A cabinet slide's fixed rail, 32 mm high with a flat back, ends short of the rear post and needs a bracket to reach it, on the left and the right side alike. Measured from the rail's tail, the post's rear face lies 97 to 248 mm behind, M4 fixing holes lie 41.4, 56.1, 276.6, 291.3 and 453 mm ahead on the rail's middle line, and another bracket takes the room from 484 mm on; the post has two M6 holes, 31.75 mm apart in height about the rail's middle and 15.25 mm outward from its back. At the post the bracket may be 43.65 mm high and reach 24 mm outward, elsewhere only 7.7 mm with its nuts; it holds the rail level against a lift of 110 N at the post, indoors, and 20,000 are needed a year.

The reach varies by 150 mm, so the bracket must slide along the rail and clamp anywhere. I make it a channel 569 mm long with 18 slots, 22 mm long and 29.4 mm apart. An M4 screw moves 9 mm each way in a slot. The rail's holes are whole and half pitches apart, so some pair always meets the slots.

The channel is 36 mm high outside and 33 inside. Its flanges lie above and below the rail and keep it level. At the longest reach, 110 N at about 0.3 m makes 33 N m on some 740 mm³, or about 45 MPa, which 1.5 mm DC01 bears easily.

The end turns outward into an ear with two slots, 11 by 7 mm, which give the M6 screws play across. Reliefs part the ear's bend from the flanges. The shape is symmetric about mid-height, so one progressive die makes both sides. Powder coat finishes it.

CAD program (CadQuery, mm):

```python
"""Rear bracket. x runs forward along the rail from the ear's outer face, y is the height from the rail's middle,
and z points inward from the bracket's back, which lies 1.5 mm outside the rail's back."""

from math import radians, sin
import cadquery as cq

PANEL_W, PANEL_H = 482.6, 43.6
RACK_HOLES_X, RACK_HOLES_Z = 465.1, 31.75
EAR_SLOT_L, EAR_SLOT_W = 11, 7
EAR_R, EAR_ROOT_R = 4, 2
M4_CLEAR = 4.5
HEAD_H = 0.9
SHEET, BEND_R = 1.5, 1.5
FOLD = SHEET + BEND_R
RELIEF = 0.9
TRAY_W = 406  # narrow enough for the bracket screws and nuts to pass the 450 between the posts
STRIP, CORNER_R = 1.2, 1
MIDDLE_T, MIDDLE_R = 1.5, 1.2  # right out, the middle rail alone bears the load and a push from the side
CORNER, MIDDLE_CORNER = STRIP + CORNER_R, MIDDLE_T + MIDDLE_R
RACE_R, WRAP = 1.8, 30  # a raceway holds its ball WRAP degrees to each side
MIDDLE_BACK = STRIP + HEAD_H + 0.5  # passes over the screw heads
TO_CORNER, TO_MIDDLE, TO_RACE = CORNER + RACE_R, MIDDLE_CORNER + RACE_R, MIDDLE_T + 2 * RACE_R  # from a raceway's centre to the next bend's
SIN = sin(radians(WRAP))
OUTER_ROW_Z = MIDDLE_BACK + MIDDLE_CORNER + TO_MIDDLE * SIN
INNER_ROW_Z = OUTER_ROW_Z + TO_RACE * SIN
SLIDE_W = INNER_ROW_Z + TO_CORNER * SIN + CORNER
BRACKET_H, BRACKET_W = 36, 11
BRACKET_BACK = BRACKET_H / 2 - FOLD
REAR_L, REAR_SLOTS = 569, 18
SLOT_L, SLOT_PITCH, SLOT_END = 22, 29.4, 20
EAR_L = (PANEL_W - TRAY_W) / 2 - SLIDE_W - SHEET  # from the bracket's back
EAR_SLOT_Z = EAR_L - (PANEL_W - RACK_HOLES_X) / 2


def bar(start, end, width, bottom, top, radius):
    """A bar along x from start to end, with its two lower edges rounded."""
    return (
        cq.Workplane("YZ", origin=(start, 0, (bottom + top) / 2))
        .rect(width, top - bottom)
        .extrude(end - start)
        .edges("|X and <Z")
        .fillet(radius)
    )


def channel(start, end):
    """The bracket's channel along x from start to end, with its back on z = 0."""
    outside = bar(start, end, BRACKET_H, 0, BRACKET_W, FOLD)
    inside = bar(start, end, BRACKET_H - 2 * SHEET, SHEET, BRACKET_W, BEND_R)
    return outside.cut(inside)


def slot_places(length, slots):
    return [length - SLOT_END - n * SLOT_PITCH for n in range(slots)]


length = REAR_L
slots = REAR_SLOTS

# the neck between the reliefs
neck = (
    cq.Workplane("XZ")
    .moveTo(FOLD + RELIEF, 0)
    .lineTo(FOLD + RELIEF, SHEET)
    .lineTo(FOLD, SHEET)
    .tangentArcPoint((0, -BEND_R), relative=False)
    .lineTo(0, -BEND_R - RELIEF)
    .lineTo(SHEET, -BEND_R - RELIEF)
    .lineTo(SHEET, -BEND_R)
    .tangentArcPoint((FOLD, 0), relative=False)
    .close()
    .extrude(BRACKET_BACK, both=True)
)

ear_slots = (
    cq.Workplane("YZ")
    .pushPoints([(-RACK_HOLES_Z / 2, -EAR_SLOT_Z), (RACK_HOLES_Z / 2, -EAR_SLOT_Z)])
    .slot2D(EAR_SLOT_L, EAR_SLOT_W, 90)
    .extrude(SHEET)
)
ear = (
    cq.Workplane("YZ", origin=(0, 0, -(EAR_L + BEND_R + RELIEF) / 2))
    .rect(PANEL_H, EAR_L - BEND_R - RELIEF)
    .extrude(SHEET)
    .edges("|X and <Z")
    .fillet(EAR_R)
    .edges("|X and >Z")
    .fillet(EAR_ROOT_R)
    .cut(ear_slots)
)

back_slots = (
    cq.Workplane("XY")
    .pushPoints([(x, 0) for x in slot_places(length, slots)])
    .slot2D(SLOT_L, M4_CLEAR)
    .extrude(SHEET)
)

result = channel(FOLD + RELIEF, length).union(neck).union(ear).cut(back_slots)
```
